We need the pin on which a spray multicopter's arm folds. It stands upright through a fork. Take the top face of the arm's lug as zero. The lug is aluminium, 24 high, with a 6 mm reamed bore. The fork's upper ear runs from 1 to 8 above zero and has a 9 mm reamed bore. Below the lug is a bronze bush with a 6 mm bore, from 24 to 31.5 down, in an ear that ends at 32. Under that ear go an M6 conical spring washer, 1.7 high when set, and an M6 lock nut up to 8 high. Together they must press the lug on the bush with 2.5 kN, and that friction holds the folded arm. Thrust puts 900 N sideways on each ear, in opposite directions. The nut is tightened from below while someone holds the pin from above. Pesticide and rinse water reach it. 480 a year.

The pin has to do two jobs: carry 900 N at each ear and pull the lug down. A stepped pin does both. Its head, 8.96 across, is the journal in the upper ear, and the shoulder under it bears on the lug. At 2.5 kN that ring of about 35 mm² sees 72 MPa, which the aluminium stands.

The shank is 5.96, so it turns with 0.04 play in lug and bush. In shear, 900 N on 27.9 mm² is only 32 MPa, but bending counts for more: the upper ear's force acts 4.5 above the lug, and its 4.05 N m on the shank's 20.8 mm³ make 195 MPa. With 90 from the 2.5 kN pull that is 285. Annealed 303 yields at about 240, so the bar must be cold-drawn, with a yield point of at least 400 MPa. On the thread's 20.1 mm² the pull gives 124. The M6 thread starts 31.5 below the shoulder, where the bush ends, so no thread runs in the bronze. It is 11.5 long and stands at least 1.3 out of the nut.

The head ends flush with the ear, and a slot 1.5 wide and deep takes a driver. Stainless 303 turns well and resists the spray. The pin is turned from this cold-drawn bar, the slot is milled, and the part is passivated.

The part in build123d (millimetres):

```python
"""Pivot pin."""

from build123d import *

PLATE_GAP = 40
PLATE_IN = PLATE_GAP / 2
PIVOT_D = 6
EAR_BORE = 9
LUG_W = 24
RUNNING = 0.04


def block(low, high, mode=Mode.ADD):
    low, high = Vector(low), Vector(high)
    with Locations((low + high) / 2):
        Box(*(abs(v) for v in high - low), mode=mode)


def spin(points, mode=Mode.ADD):
    """Revolves an outline of (radius, z) about z."""
    with BuildSketch(Plane.XZ) as section:
        Polygon(*points, align=None)
    revolve(section.sketch, Axis.Z, mode=mode)


PIN_HEAD_L = PLATE_IN - LUG_W / 2
PIN_GRIP = PLATE_IN + LUG_W / 2
PIN_END = 11
PIN_R, PIN_HEAD_R, PIN_TIP = (PIVOT_D - RUNNING) / 2, (EAR_BORE - RUNNING) / 2, -PIN_GRIP - PIN_END
PIN_THREAD_END = 0.5 - PIN_GRIP
PIVOT_PIN_OUTLINE = [(0, PIN_TIP), (PIVOT_D / 2 - 0.7, PIN_TIP), (PIVOT_D / 2, PIN_TIP + 0.7), (PIVOT_D / 2, PIN_THREAD_END), (PIN_R, PIN_THREAD_END), (PIN_R, 0), (PIN_HEAD_R, 0),
                     (PIN_HEAD_R, PIN_HEAD_L - 0.4), (PIN_HEAD_R - 0.4, PIN_HEAD_L), (0, PIN_HEAD_L)]
PIVOT_PIN_SLOT = (1.5, 1.5)  # width and depth, for the driver that holds it

width, depth = PIVOT_PIN_SLOT
with BuildPart() as part:
    spin(PIVOT_PIN_OUTLINE)
    block((-EAR_BORE, -width / 2, PIN_HEAD_L - depth), (EAR_BORE, width / 2, PIN_HEAD_L), Mode.SUBTRACT)

result = part.part
```
